Around the nose of a rotary table's spindle, coolant must be kept out and the spindle bearing kept in. Heights are from the cradle's top face. The bearing's fixed outer ring is 120 mm outside and 98 mm inside, in a 120 mm bore, with its end 4 mm below the face. The spindle's 105 mm nose turns inside a 105 × 120 × 7 mm lip seal, and the underside of the faceplate turns 16 mm above the face. On one side a wall rises 71 mm from the spindle's axis. Eight M5 threads lie on a 141 mm circle, 25 and 65 degrees into each quadrant from the line toward that wall. With the faceplate vertical, the work puts 66 N m of tipping moment on the bearing. The ring must come off again for service. Yearly need: 300.

The seal needs 7 mm of depth and a shoulder, and the faceplate leaves 16 mm, so a flange 11 mm thick fits with 5 mm to spare. I turn the ring from C45, counterbore it, mill the flats and blacken it.

Its 119.9 mm spigot is 4.03 mm long and nips the outer ring by 0.03 mm. Bearing widths and bore depths vary by more than that, so I turn the spigot 0.3 mm too long and face it at assembly to the depth measured down to the fitted bearing, plus 0.03 mm. The nip can hold the flange just off the cradle, so liquid gasket closes that joint against coolant. The 108 mm bore clears the turning nose by 1.5 mm all round and presses on the outer ring only.

The screw circle asks for a 154 mm flange, but a full circle would run into the wall at 71 mm. Two flats, each 70 mm from the axis, solve that, and the screw positions keep the heads clear of them.

Eight M5 screws hold the ring against the tipping moment, about 66/0.12 = 550 N on either side. Two M5 threaded holes right through the flange take jacking screws, which push the spigot out of its bore.

CAD program (CadQuery, mm):

```python
"""Spindle ring. z = 0 lies on the spindle's axis, 48 mm below the cradle's top face."""

import cadquery as cq

EDGE = 0.5
NIP = 0.03
CLEARANCE = {3: 3.4, 4: 4.5, 5: 5.5, 6: 6.6, 8: 9, 10: 11, 12: 13.5}
COUNTERBORE = {4: (7.5, 4.5), 5: (9.5, 5.5), 6: (10.5, 7), 8: (14, 8.5), 10: (17.5, 11), 12: (20, 13)}

DECK_Z = 48
SPINDLE_BEARING, SPINDLE_BEARING_Z = (80, 120, 16), 28  # crossed roller bearing RB8016
NOSE_D = 105
RIM_D, RIM_FLAT, RIM_Z, RIM_R = 154, 70, 59, 70.5


def seal_ring_section(d, face, top, bearing, bearing_top, bore, seal):
    spigot = bearing[1] - 0.1
    return [(bore, bearing_top), (spigot, bearing_top), (spigot, face), (d, face), (d, top), (seal[1], top), (seal[1], top - seal[2]), (bore, top - seal[2])]


NOSE_SEAL = (NOSE_D, 120, 7)
SPINDLE_SHOULDER = SPINDLE_BEARING_Z + SPINDLE_BEARING[2]
SPINDLE_RING = seal_ring_section(RIM_D, DECK_Z, RIM_Z, SPINDLE_BEARING, SPINDLE_SHOULDER - NIP, 108, NOSE_SEAL)


def inner_corner(edge):
    """The corners under the rim and at the foot of the seal seat, which stay sharp."""
    return abs(edge.radius() - NOSE_SEAL[1] / 2) < 1 and DECK_Z - 1 < edge.Center().z < RIM_Z - 1


result = (
    cq.Workplane("XZ")
    .polyline([(d / 2, z) for d, z in SPINDLE_RING])
    .close()
    .revolve(360, (0, 0, 0), (0, 1, 0))
    .edges("%CIRCLE")
    .filter(lambda e: not inner_corner(e))
    .chamfer(EDGE)
    .intersect(cq.Workplane("XY").box(2 * RIM_FLAT, 2 * RIM_D, 2 * RIM_D))
)

# rim screws and jack holes
result = (
    result.copyWorkplane(cq.Workplane("XY", origin=(0, 0, RIM_Z)))
    .polarArray(RIM_R, 25, 360, 4)
    .cboreHole(CLEARANCE[5], *COUNTERBORE[5])
    .polarArray(RIM_R, 65, 360, 4)
    .cboreHole(CLEARANCE[5], *COUNTERBORE[5])
    .pushPoints([(0, RIM_R), (0, -RIM_R)])
    .hole(5)
)
```
